- Keeps a 1.9 kg drone battery from sliding lengthwise on its deck. One stands at each end, so 400 a year.
- Datum: the battery's end face, x = 0, and the deck's top, z = 0.
- A foam pad, 3 mm thick and 30 wide, goes between stop and battery and is squeezed to 2 mm. It covers z = 3 to 15.
- Two M3 screws come down through the deck at x = 10, 16 mm apart.
- The round deck ends at x = 18 in the middle and curves away to the sides.
- Load: 19 N with the drone on its side, and 84 N allowed for a hard knock, at z = 9.
- The battery is a soft pouch: no sharp edge may reach it.

An upright face and a flat foot make an angle section, so I saw 30 mm lengths from 15 x 15 x 1.5 stock in 6063-T6 and drill two holes.

The upright's face stands 2 mm from the battery, the thickness of the squeezed pad. It is 15 mm high and 30 wide, so the pad reaches its top edge and at rest no metal meets the pouch. A knock is another matter: 84 N on 360 mm² of foam is 0.23 MPa, which presses soft foam nearly flat, and the pouch can then bulge onto the upright's edges. Plain sawn stock has them sharp and burred, so I round the upright's top and end edges to 0.5 mm on the battery's side, with the two top corners, and deburr the rest before the pad goes on. That leaves 29 x 11.5 mm of flat behind the pad, so a knock presses it with up to 0.25 MPa, and its rim still covers the curve.

A knock of 84 N acts 8.25 mm above the middle of the foot: 690 N mm. The foot is weakest at its holes, with 23.2 x 1.5² / 6 = 8.7 mm³, so it sees 80 MPa. The alloy takes about twice that.

The holes are 3.4 mm, 8 mm from the upright's face. That leaves more than 3 mm between a button head and the upright. The foot ends 17 mm from the battery, where its corners just reach the deck's edge.

The model, in build123d:

```python
"""Battery stop. x = 0 is the upright's face, 2 mm from the battery's end face; z = 0 is the deck's top."""

from build123d import *

SIDES = (1, -1)
M3_CLEAR = 3.4
STOP_EDGE = 0.5  # rounding toward the battery's soft pouch
STOP_X, STOP, STOP_WALL, STOP_SCREW = 97, (15, 30), 1.5, (105, 8)  # an angle at each end of the battery; 97 and 105 count from the drone's centre, 95 from the battery's end face


def outline(points, plane=Plane.XZ):
    """The face inside a closed line through the points."""
    with BuildSketch(plane) as sketch:
        with BuildLine():
            Polyline(*points, close=True)
        make_face()
    return sketch.sketch


leg, length = STOP
with BuildPart() as stop:
    extrude(outline([(0, 0), (leg, 0), (leg, STOP_WALL), (STOP_WALL, STOP_WALL), (STOP_WALL, leg), (0, leg)]), length / 2, both=True)
    with Locations(*[(STOP_SCREW[0] - STOP_X, j * STOP_SCREW[1], STOP_WALL) for j in SIDES]):
        Hole(M3_CLEAR / 2)
    rim = stop.edges().group_by(Axis.X)[0].sort_by(Axis.Z)[1:]  # round the upright's face, but not along the deck
    top_corners = stop.edges().filter_by(Axis.X).group_by(Axis.Z)[-1]
    fillet(rim + top_corners, STOP_EDGE)

result = stop.part
```
